This is the body of the third finger of a prosthetic hand. Datum: knuckle axis and the finger's mid-plane; X runs to the tip, Z to the palm.
- A steel core, 3 mm thick, lies in the mid-plane: 7 mm hub radius, then a blade that ends 34 mm out, tilted 2 degrees to the palm. It enters from behind the knuckle.
- A shaft with an 11 mm collar passes through the knuckle.
- On the thumb's side, from 5 mm off the mid-plane, lies a gear sector of 17 mm radius, from 56 to 158 degrees from X toward Z. Its clutch can slip through the hand's 72 degrees of travel either way, so it needs room anywhere from -16 to 230 degrees. Its hub has 9.7 mm radius. Its stop pin, in a sleeve of 5 mm diameter, reaches the mid-plane behind the knuckle, 12 mm from the axis.
- On the other side, from 7 mm, a bearing lug of 9.7 mm radius.
- Neighbouring fingers at 20 mm pitch.
- It carries a rubber grip pad and a knuckle inlay of 14.5 x 6.2 x 1 mm, a lozenge with a window of 10.5 x 3 mm.
- Worst load: 130 N at the tip, about 68 mm from the axis.
- It should look like a curled finger. 200 a year.

A curled, tapering body with a deep slot and side recesses would need a costly mould with slides. At 200 a year it is sintered in PA12 and painted.

The body is up to 17.6 mm wide, which leaves 2.4 mm at the 20 mm pitch. A slot 3.2 mm wide, open at the back, takes the core for bonding. The core carries the torque; beyond its end the nylon works alone. There, 130 N x 36 mm is 4.7 N m on a section about 17 x 12 mm, or some 15 MPa with its rounded corners.

The knuckle is cut back to 6.7 mm beside the lug and to 4.7 mm beside the gear, 0.3 mm clear of each. A 12 mm hole clears the collar.

The gear's room starts at 0 degrees, which is 16 degrees short: if the open hand is forced shut while its drive stands still, the gear strikes the nylon before the fingers close. `SECTOR_SWEEP` must start at -30 instead of 0. Past 120 degrees no cut is needed, as the knuckle's 9 mm radius lies within the recess for the gear's hub.

From about 15 mm out, the palm side is cut away along a smooth curve that runs over the tip, so the rubber pad completes the finger's shape. The back has the inlay's recess, two tendon grooves and a nail.

The part in FreeCAD (millimetres):

```python
"""Ring finger."""

import math
import FreeCAD as App
import Part
from FreeCAD import Vector

FINGER_PITCH = 20
PRINT_GAP = 0.3
INDEX = ((0, 0, 8.6, 9), (14, 0.6, 8.8, 8.5), (29, 2.4, 8.7, 7.8), (40, 5.8, 8.2, 7.6), (49.5, 11.3, 7.6, 6.5), (55.5, 17.2, 7.1, 5.9), (59.5, 21.5, 6.6, 5.4))
DIGIT_FULL = 2.6
FINGER_TIP = 5.5
FINGER_PAD = (15, 0.58)
INLAY, INLAY_WINDOW, INLAY_SINK, NAIL = (14.5, 6.2, 1), (10.5, 3), 1.2, (12, 8.5, 1.1)
TENDON_GROOVE, TENDON_W = (0.8, 0.7), 4.4
MODULE = 1
TEETH = 32
SECTOR_W = 10
SECTOR_HUB = 9.7
LUG_R = 9.7
SHAFT_COLLAR_D = 11
CORE_T, CORE_HUB, CORE_WAIST, CORE_TIP = 3, 7, (10, 3.4), (32, 2.2)


def polar(radius, angle):
    return radius * math.cos(math.radians(angle)), radius * math.sin(math.radians(angle))


X = Vector(1, 0, 0)
Y = Vector(0, 1, 0)
MIDDLE_Y = FINGER_PITCH * 0.5


def blend(rows, x):
    """The row at x, on curves that pass through the rows and never overshoot them."""
    k = min(max(sum(row[0] <= x for row in rows) - 1, 0), len(rows) - 2)
    step = rows[k + 1][0] - rows[k][0]
    t = (x - rows[k][0]) / step

    def slope(i, c):
        p, q = ((rows[j + 1][c] - rows[j][c]) / (rows[j + 1][0] - rows[j][0]) for j in (max(i - 1, 0), min(i, len(rows) - 2)))
        return 2 * p * q / (p + q) if p * q > 0 else 0

    return [(1 + 2 * t) * (1 - t) ** 2 * rows[k][c] + t * t * (3 - 2 * t) * rows[k + 1][c]
            + step * t * (1 - t) * ((1 - t) * slope(k, c) - t * slope(k + 1, c)) for c in range(1, len(rows[0]))]


def oval(angle, half, thick, full):
    c, s = polar(1, angle)
    r = (abs(c) ** full + abs(s) ** full) ** (-1 / full)
    return Vector(0, half * r * c, thick * r * s)


def loop(points):
    curve = Part.BSplineCurve()
    curve.interpolate(Points=points, PeriodicFlag=True, Parameters=[float(k) for k in range(len(points) + 1)])
    return Part.Wire([curve.toShape()])


def lines(*points):
    """Straight edges through points of a limb's X, Z."""
    return Part.makePolygon([Vector(x, 0, z) for x, z in points]).Edges


def arc(*points):
    """An arc through three points of a limb's X, Z."""
    return Part.Arc(*[Vector(x, 0, z) for x, z in points]).toShape()


def across(face, y0, y1):
    """A face in a limb's X, Z drawn through from y0 to y1."""
    return face.translated(Vector(0, y0, 0)).extrude(Vector(0, y1 - y0, 0))


def outline(curve, *corners):
    """A face bounded by a smooth curve and closed through straight corners."""
    spline = Part.BSplineCurve()
    spline.interpolate([Vector(x, 0, z) for x, z in curve])
    return Part.Face(Part.Wire([spline.toShape()] + lines(curve[-1], *corners, curve[0])))


SECTOR_TIP = MODULE * (TEETH / 2 + 1)


def spine(rows):
    """A digit's rows with the run along it in front."""
    run = [0]
    for a, b in zip(rows, rows[1:]):
        run.append(run[-1] + math.dist(a[:2], b[:2]))
    return tuple((s, *row) for s, row in zip(run, rows))


def station(rows, run):
    """The section of a digit at that run: its place (X along, Z toward the palm), half width and half thickness."""
    held = min(max(run, 0), spine(rows)[-1][0])
    x, z, wide, thick = blend(spine(rows), held)
    behind, ahead = blend(spine(rows), held - 0.2), blend(spine(rows), held + 0.2)
    slope = math.degrees(math.atan2(ahead[1] - behind[1], ahead[0] - behind[0]))
    place = App.Placement(Vector(x, 0, z), App.Rotation(Y, -slope)) * App.Placement(Vector(run - held, 0, 0), App.Rotation())
    return place, wide, thick


def digit(rows, tip):
    """The skin of a finger or the thumb: a barrel on its pivot, a curved body, a domed tip."""
    length, root = spine(rows)[-1][0], rows[0][3]
    steps = round(length / 4)
    stations = [(-root * math.sin(math.radians(a)), math.cos(math.radians(a)) ** 0.2, math.cos(math.radians(a))) for a in (80, 62, 43, 22)]
    stations += [(length * k / steps, 1, 1) for k in range(steps + 1)]
    stations += [(length + tip * math.sin(math.radians(a)), *[math.cos(math.radians(a))] * 2) for a in (28, 55, 80)]
    sections = []
    for run, across_share, thick_share in stations:
        place, wide, thick = station(rows, run)
        points = [oval(187 + 22.5 * k, wide * across_share, thick * thick_share, DIGIT_FULL) for k in range(16)]
        sections.append(loop([place.multVec(p) for p in points]))
    return Part.makeLoft(sections, True, False, False, 8)


def beside(rows, run, share, more=0):
    """X, Z of the point that lies a share of the half thickness toward the palm."""
    place, _, thick = station(rows, run)
    p = place.multVec(Vector(0, 0, share * thick + more))
    return p.x, p.z


def pad_seat(rows, tip, pad):
    """The curve on which a pad lies: it dips in at its start and crosses the tip."""
    (start, share), length = pad, spine(rows)[-1][0]
    middle = [beside(rows, start + 7 + (length - start - 11) * k / 4, share) for k in range(5)]
    return [beside(rows, start - 2, 1.3), beside(rows, start + 1.5, share + 0.2), *middle,
            beside(rows, length + 0.3 * tip, 0.1), beside(rows, length + 0.6 * tip, -0.7), beside(rows, length + 0.9 * tip, -1.5)]


def pad_room(rows, tip, pad, half=20):
    seat = pad_seat(rows, tip, pad)
    far, top = seat[-1][0] + 25, 60
    return across(outline(seat, (far, seat[-1][1]), (far, top), (seat[0][0], top)), -half, half)


def inlay_place(rows):
    """On the back of the middle knuckle, Z outward."""
    place, _, thick = station(rows, spine(rows)[2][0])
    return place * App.Placement(Vector(0, 0, INLAY_SINK - thick), App.Rotation(X, 180))


def lozenge(length, width, height):
    corners = [Vector(i * x, i * y, 0) for i in (1, -1) for x, y in ((length / 2, 0), (length / 2 - 0.4 * width, width / 2), (0.4 * width - length / 2, width / 2))]
    return Part.Face(Part.makePolygon(corners + corners[:1])).extrude(Vector(0, 0, height))


def core_room(slot, slope, grow):
    """The slot for the core: a round hub open to the back, a tapered blade with a round nose."""
    (waist, half), (end, nose) = CORE_WAIST, CORE_TIP
    hub, half, nose = CORE_HUB + grow, half + grow, nose + grow
    # Where the blade's flank leaves the hub
    foot = hub - 1
    fall = (foot - half) / waist
    x = (fall * foot + math.sqrt((1 + fall ** 2) * hub ** 2 - foot ** 2)) / (1 + fall ** 2)
    z = foot - fall * x
    mx, mz = polar(hub, 45 + math.degrees(math.atan2(z, x)) / 2)
    edges = [
        *lines((end, nose), (waist, half), (x, z)),
        arc((x, z), (mx, mz), (0, hub)),
        *lines((0, hub), (-15, hub), (-15, -hub), (0, -hub)),
        arc((0, -hub), (mx, -mz), (x, -z)),
        *lines((x, -z), (waist, -half), (end, -nose)),
        arc((end, -nose), (end + nose, 0), (end, nose)),
    ]
    return across(Part.Face(Part.Wire(edges)), -slot, slot).rotated(Vector(0, 0, 0), Y, -slope)


BLADE_SLOPE = 2
SECTOR_SWEEP = (0, 121)


def sector_room():
    """Room for the hub and the toothed sector beside the finger."""
    hub = SECTOR_HUB + 0.5
    rim = [polar(SECTOR_TIP + 0.7, angle) for angle in range(*SECTOR_SWEEP, 15)]
    edges = lines(polar(hub, 0), *rim, polar(hub, 120))
    edges.append(arc(polar(hub, 120), polar(hub, 240), polar(hub, 0)))
    return across(Part.Face(Part.Wire(edges)), MIDDLE_Y - SECTOR_W / 2 - PRINT_GAP, 12)


def nail_room(rows):
    place, _, thick = station(rows, spine(rows)[-1][0] - 5)
    length, width, sink = NAIL
    room = Part.makeBox(length, width, 4, Vector(-length / 2, -width / 2, 0))
    room = room.makeFillet(3.5, [e for e in room.Edges if e.BoundBox.ZLength > 1])
    place = place * App.Placement(Vector(0, 0, sink - thick), App.Rotation(X, 180))
    return room.transformed(place.toMatrix())


rows = INDEX

slot, knuckle = CORE_T / 2 + 0.1, spine(rows)[2][0]
width, deep = TENDON_GROOVE
body = digit(rows, FINGER_TIP)
body = body.cut(pad_room(rows, FINGER_TIP, FINGER_PAD))
body = body.cut(core_room(slot, BLADE_SLOPE, 0.15))
body = body.cut(Part.makeCylinder(LUG_R + 0.5, 5, Vector(0, -6.7, 0), Vector(0, -1, 0)))
body = body.cut(Part.makeCylinder((SHAFT_COLLAR_D + 1) / 2, 20, Vector(0, -10, 0), Y))
body = body.cut(sector_room())

# Tendon lines, the seat of the knuckle inlay, the nail
line = [beside(rows, 3 + (knuckle - 8) * k / 4, -1, deep + 0.2) for k in range(5)]
tendon = outline(line, (line[-1][0], -15), (line[0][0], -15))
for y in (TENDON_W / 2, -TENDON_W / 2 - width):
    body = body.cut(across(tendon, y, y + width))
seat = lozenge(INLAY[0] + 0.5, INLAY[1] + 0.4, 4).cut(lozenge(INLAY_WINDOW[0] - 0.7, INLAY_WINDOW[1] - 0.5, 4))
body = body.cut(seat.transformed(inlay_place(rows).toMatrix()))
body = body.cut(nail_room(rows))

result = body
Part.show(result)
```
